- Covers a sloping control panel, seals it against splashes and passes finger presses to six switches.
- Datum, mm: x from the panel's centre, y up from its top edge, heights from its face.
- Sits in a shallow recess: half round of radius 73.8 about y = -6.5, cut off at y = -4.7, floor 0.25 below the face.
- Switch buttons: 3.5 across, tops 0.10 below the face, 1.6 N, 0.25 travel. Four arrow keys at (±51.5, -34.5), (±32.5, -34.5); start and stop at (∓32, -56.5).
- The panel is relieved for 3 mm round keys of 12 x 10 (arrows) and 16 x 10 (ovals).
- Displays: digits about 27 x 9 at (±42, -18.5), behind clear panes of 36 x 17.
- Lamp head: 3.4 across, at (0, -25.5).
- A press should take under 5 N, and no switch may be held down at rest.
- Wiped with 70% ethanol; 3,000 a year.

One unbroken film over the keys keeps liquid out better than separate caps. Polyester stands ethanol and repeated bending. I take 0.254 mm sheet, form the keys hot and cut the outline, windows and lamp hole with a steel-rule die.

Each key is a pillow raised 0.3 mm. Its underside then clears the button by 0.15 mm, so a film that lies slightly low does not hold the switch closed. A press moves 0.15 mm to meet the button and 0.25 mm to switch it, 0.4 mm in all. The film adds its own stiffness to the switch's 1.6 N. I estimate 3.4 N together, to be measured on first pieces.

The outline is 0.3 mm smaller than the recess all round. The display windows are 29 × 10 mm, which frames the digits and leaves 3.5 mm of film to bond to each pane. A 3.5 mm hole takes the lamp's head.

CAD program (FreeCAD, mm):

```python
"""Overlay. z = 0 is the film's underside, 0.254 below the panel's face."""

import FreeCAD as App
import Part
from FreeCAD import Vector
from math import cos, radians, sin, sqrt, tan

POD_R = 78.5
POD_CENTRE = -6.5
POD_FLARE = 1.5
BORDER, FILM, EMBOSS = 5, 0.254, 0.3
DISPLAYS, WINDOW, WINDOW_R = [(-42, -18.5), (42, -18.5)], (29, 10), 1
LAMP = (0, -25.5)
LAMP_D = 3.5
ARROW_Y, ARROW, RUN_Y, OVAL = -34.5, (12, 10), -56.5, (16, 10)
KEYS = {"temp down": (-51.5, ARROW_Y), "temp up": (-32.5, ARROW_Y), "time down": (32.5, ARROW_Y), "time up": (51.5, ARROW_Y),
        "start": (-32, RUN_Y), "stop": (32, RUN_Y)}


def lean(height, angle):
    return height * tan(radians(angle))


def pod_outline(r, top):
    """A half round whose sides run on, slightly flared, to the height top."""
    x, y = r * cos(radians(POD_FLARE)), POD_CENTRE - r * sin(radians(POD_FLARE))
    end = x + lean(top - y, POD_FLARE)
    arc = Part.Arc(Vector(-x, y, 0), Vector(0, POD_CENTRE - r, 0), Vector(x, y, 0)).toShape()
    sides = Part.makePolygon([Vector(x, y, 0), Vector(end, top, 0), Vector(-end, top, 0), Vector(-x, y, 0)])
    return Part.Face(Part.Wire([arc] + sides.Edges))


def upright_edges(shape):
    return [e for e in shape.Edges if abs(e.Length - FILM) < 1e-5]


def overlay_plate():
    plate = pod_outline(POD_R - BORDER, -BORDER).extrude(Vector(0, 0, FILM))
    corners = [e for e in upright_edges(plate) if abs(e.CenterOfMass.y + BORDER) < 1e-5]
    return plate.makeFillet(1.2, corners)


def key_outline(name, inset=0):
    if name in ("start", "stop"):
        return Part.Wire([Part.Ellipse(Vector(0, 0, 0), OVAL[0] / 2 - inset, OVAL[1] / 2 - inset).toShape()])
    # the two arrows of a pair turn their round ends to each other
    x, y = ARROW[0] / 2 - inset, ARROW[1] / 2 - inset
    r = ARROW[1] / 2 - 0.3 - inset
    mid = r * (1 - 1 / sqrt(2))
    p = [Vector(-x, -y, 0), Vector(x - r, -y, 0), Vector(x, r - y, 0),
         Vector(x, y - r, 0), Vector(x - r, y, 0), Vector(-x, y, 0)]
    key = Part.Wire([
        Part.LineSegment(p[0], p[1]).toShape(),
        Part.Arc(p[1], Vector(x - mid, mid - y, 0), p[2]).toShape(),
        Part.LineSegment(p[2], p[3]).toShape(),
        Part.Arc(p[3], Vector(x - mid, y - mid, 0), p[4]).toShape(),
        Part.LineSegment(p[4], p[5]).toShape(),
        Part.LineSegment(p[5], p[0]).toShape(),
    ])
    if "up" in name:
        key.rotate(Vector(0, 0, 0), Vector(0, 0, 1), 180)
    return key


def key_pillows(z):
    pillows = []
    for name, at in KEYS.items():
        sections = []
        for rise, inset in ((0, 0), (EMBOSS, EMBOSS)):
            sections.append(key_outline(name, inset).translated(Vector(*at, z + rise)))
        pillows.append(Part.makeLoft(sections, True, True))
    return pillows


openings = []
for x, y in DISPLAYS:
    window = Part.makeBox(*WINDOW, FILM, Vector(x - WINDOW[0] / 2, y - WINDOW[1] / 2, 0))
    openings.append(window.makeFillet(WINDOW_R, upright_edges(window)))
openings.append(Part.makeCylinder(LAMP_D / 2, FILM, Vector(*LAMP, 0)))

overlay = overlay_plate().cut(openings)
overlay = overlay.fuse(key_pillows(FILM)).removeSplitter()
overlay = overlay.cut(key_pillows(0)).removeSplitter()

result = overlay
Part.show(result)
```
